In a running robot's leg the knee's drive sits in the thigh, and this link carries its torque to the shin, pushing or pulling with up to 12 kN at every stride. It joins two 16 mm pins 145 mm apart, each running in a bush of 18 mm outside diameter and 12 mm length: one on a 40 mm crank, the other on a 40 mm lever that turns about the knee, so the link stays upright while the lever swings from 19 to 161 degrees, measured forward from upright. It moves in slots 13 mm wide and must pass in front of the 20 mm knee pin when the leg is folded; 200 are needed a year.

The folded leg decides the shape. At 161 degrees the lower pin lies 13 mm ahead of the knee's axis and 38 mm below it. A straight bar 19 mm wide would run 6 mm into the knee pin. So the link is bowed forward by about 10 mm near its lower end, with a hollow of 25 mm radius that clears the pin by nearly 4 mm.

The bow costs bending. At its 12 x 19 mm section, 12 kN gives 53 MPa of pull, and 12 kN x 10.5 mm would add 175 MPa in a straight bar. The tight curve of the hollow raises that to about 215 MPa at its surface, so about 270 MPa in all. Quenched and tempered 42CrMo4 bears that.

The eyes are 27 mm across with 18 mm bores for the bushes. Their net section of 108 mm² sees 111 MPa. The thickness of 12 mm leaves 0.5 mm on each side in the slots. The link is flat, so it is milled from plate in two set-ups. Nickel plating protects it.

The model, in FreeCAD:

```python
"""Knee coupler. Bowed forward, to pass the knee pin when the leg is folded."""

import math
import FreeCAD as App
import Part
from FreeCAD import Vector

KNEE = (-20, 17, -380)  # from the hip
KNEE_DRIVE_Z = -235
KNEE_LEVER = 40
Y = Vector(0, 1, 0)


def belt(y, *wheels):
    """The face at y inside a belt laid anticlockwise round circles (x, z, r); a negative r is an inside corner."""
    headings = []
    for (x0, z0, r0), (x1, z1, r1) in zip(wheels, wheels[1:] + wheels[:1]):
        lean = (r1 - r0) / math.hypot(x1 - x0, z1 - z0)
        headings.append(math.atan2(z1 - z0, x1 - x0) - math.asin(lean))

    arcs = []
    for (x, z, r), arriving, leaving in zip(wheels, headings[-1:] + headings[:-1], headings):
        turn = (leaving - arriving) % math.copysign(2 * math.pi, r)
        arcs.append([Vector(x + r * math.sin(a), y, z - r * math.cos(a))
                     for a in (arriving, arriving + turn / 2, arriving + turn)])

    edges = []
    for arc, following in zip(arcs, arcs[1:] + arcs[:1]):
        edges.append(Part.Arc(*arc).toShape())
        edges.append(Part.LineSegment(arc[2], following[0]).toShape())
    return Part.Face(Part.Wire(edges))


COUPLER_PIN = 16
COUPLER_W = 12
COUPLER_EYE = 13.5
COUPLER_BOW = 10
COUPLER = KNEE_DRIVE_Z - KNEE[2]

bend = -COUPLER + KNEE_LEVER
outline = belt(
    -COUPLER_W / 2,
    (0, 0, COUPLER_EYE),
    (COUPLER_BOW - 9 - 25, bend, -25),
    (0, -COUPLER, COUPLER_EYE),
    (COUPLER_BOW + 10 - 40, bend, 40),
)
coupler = outline.extrude(Y * COUPLER_W)
for z in (0, -COUPLER):
    coupler = coupler.cut(Part.makeCylinder((COUPLER_PIN + 2) / 2, 2 * COUPLER_W, Vector(0, -COUPLER_W, z), Y))

result = coupler
Part.show(result)
```
